- Links the left and right panels of a drone's V-tail, so that their bending passes across and not into the foam tail cone.
- Datum: the point on the middle plane where the two panels' rod axes meet. In the plane of the two axes, each makes 36.8° with the crosswise line.
- Each rod is 5 mm carbon (h8). It enters 49.1 mm from the datum, measured along its axis, and reaches 36 mm in.
- The rods are pulled out and pushed in at every set-up; this joint places the panel.
- Each end is glued into an 8.3 mm sleeve. Between the sleeves the space above the V is open.
- Worst bending: 2.3 N m at each mouth, 3 N m in the middle.
- 400 a year.

A bent tube gives me the V and both sockets in one piece, with no joint in the middle where bending is highest. I take 8 mm aluminium tube with a 2 mm wall, which leaves 0.15 mm for glue in the sleeves.

The bend has a 20 mm radius on the centreline. The outer fibre stretches by 4/20 = 20 %, so I choose 6061 in the softer T4 temper; T6 would be likely to crack.

The 4 mm bore is then drilled out to 5.1 mm from each end, 37 mm deep, so a 5 mm rod slides in with little play and doesn't bottom. A small chamfer at each mouth guides it. The drilled end runs just into the start of the bend, where the wall on one side is about 0.2 mm thinner. There 2.8 N m over 42 mm³ gives about 67 MPa before that thinning, well below T4's yield.

The part in CadQuery (millimetres):

```python
"""Front tail joiner."""

import math
import cadquery as cq

TAIL_DIHEDRAL, TAIL_TOE, TAIL_ROOT = math.radians(36), math.radians(8), 43
TAIL_ROD, TAIL_ROD_D = (42, -36), 5  # y, inner end; they are moulded into the panel
JOINER_D, JOINER_WALL, JOINER_R, JOINER_BORE, JOINER_SINK = 8, 2, 20, TAIL_ROD_D + 0.1, 0.2  # bent tubes that take the rods of both panels
LEAD_IN = 0.5

# the rods' axes meet at the origin, y halves their angle
y, inner_end = TAIL_ROD
rise = math.acos(math.cos(TAIL_TOE) * math.cos(TAIL_DIHEDRAL))
length = (TAIL_ROOT + y * math.sin(TAIL_TOE)) / math.cos(TAIL_TOE) - JOINER_SINK
socket_depth = 1 - inner_end

leg_x, leg_y = math.cos(rise), math.sin(rise)
mouth = (length * leg_x, length * leg_y)
reach = JOINER_R * math.tan(rise)  # from the origin to the ends of the bend
crown = JOINER_R / math.cos(rise) - JOINER_R

centre = (
    cq.Workplane("XY")
    .moveTo(*mouth)
    .lineTo(reach * leg_x, reach * leg_y)
    .threePointArc((0, crown), (-reach * leg_x, reach * leg_y))
    .lineTo(-mouth[0], mouth[1])
)
joiner = (
    cq.Workplane(cq.Plane((*mouth, 0), xDir=(0, 0, 1), normal=(-leg_x, -leg_y, 0)))
    .circle(JOINER_D / 2)
    .circle(JOINER_D / 2 - JOINER_WALL)
    .sweep(centre)
)

# half the socket's section, with y into the tube
bore_r = JOINER_BORE / 2
point = 1.4  # the drill's point
socket = (
    cq.Workplane(cq.Plane((*mouth, 0), xDir=(-leg_y, leg_x, 0), normal=(0, 0, 1)))
    .polyline([
        (0, 0),
        (bore_r + LEAD_IN, 0),
        (bore_r, LEAD_IN),
        (bore_r, socket_depth),
        (bore_r - point * math.tan(math.radians(59)), socket_depth + point),
        (0, socket_depth + point),
    ])
    .close()
    .revolve(360, (0, 0), (0, 1))
)

result = joiner.cut(socket).cut(socket.mirror("YZ"))
```
